Once its four screws are out, the round lid on the unit's head lies flat on its seat with no edge to get hold of. Design a knob to lift it by.

It stands in a dip at the lid's centre. The dip's floor is flat to a radius of 22 mm, and a smooth crest, 9 higher, surrounds it at radius 38. An M4 screw comes up through the middle and stands 9 mm above the floor.

The lid weighs only some 200 g, but after months of cleaning it may stick: allow a pull of 50 N. The knob is the highest point of the unit, so keep it within 20 mm of the dip's floor, with nothing sharp. It is wiped with peroxide daily. Yearly need: 120.

A mushroom shape gives fingertips something to pull against. The rim is 42 across and 5 thick, which leaves 17 mm to the crest all round, and its underside is 11 above the floor. The 30 mm stem stands well inside the flat.

The dip's side, rising to the crest, sets the rim's size: it passes the rim's lower edge at 11 mm, and a fingertip needs about 10. A rim 57 across and 7 thick, at the same total height, would leave only 5 mm there, and fingertips wouldn't get under it. The smaller rim still has 6 mm of overhang to pull on.

PVC bears peroxide, and at 120 pieces turning from rod beats any mould. Stem and thread are made first, then the top is faced and its edge rounded to 2. The rim's lower edge, just where the fingers pull, would otherwise be a sharp corner, which the brief rules out: it is rounded to 1 while the stem is turned.

The total height is 16. The M4 thread is 10.5 deep for 9 mm of screw, so the screw clamps the lid before it bottoms. Above the drill's point 2.4 mm of material remains, and the top stays closed.

A 50 N pull, spread over 9 mm of thread, gives about 0.5 MPa in shear. A metal insert isn't needed.

CAD program (CadQuery, mm):

```python
"""Cap."""

import math
import cadquery as cq

PITCH = {3: 0.5, 4: 0.7, 5: 0.8, 6: 1, 8: 1.25}  # ISO 261 coarse threads


def tan(angle):
    return math.tan(math.radians(angle))


CAP_D, CAP_STEM, CAP_RIM, CAP_H, CAP_THREAD = 42, 30, 5, 16, 10.5


def blind(d, depth, tap, thread):
    """Drilled holes that end in the drill's point, and their threads."""
    return (
        cq.Workplane("XZ")
        .polyline([
            (0, 0),
            (tap / 2, 0),
            (tap / 2, thread),
            (d / 2, thread),
            (d / 2, depth),
            (0, depth + d / 2 / tan(59)),
        ])
        .close()
        .revolve(360, (0, 0), (0, 1))
    )


def tapped(m, thread):
    """Blind threads, drilled three pitches deeper."""
    return blind(round(m - PITCH[m] + 0.01, 1), thread + 3 * PITCH[m], m, thread)


cap = (
    cq.Workplane("XY")
    .circle(CAP_STEM / 2)
    .extrude(CAP_H - CAP_RIM)
    .faces(">Z")
    .workplane()
    .circle(CAP_D / 2)
    .extrude(CAP_RIM)
)
cap = cap.faces(">Z").edges().fillet(CAP_RIM - 3)
cap = cap.edges(cq.selectors.RadiusNthSelector(-1)).edges("<Z").fillet(1)  # the fingers pull here
cap = cap.cut(tapped(4, CAP_THREAD))

result = cap
```
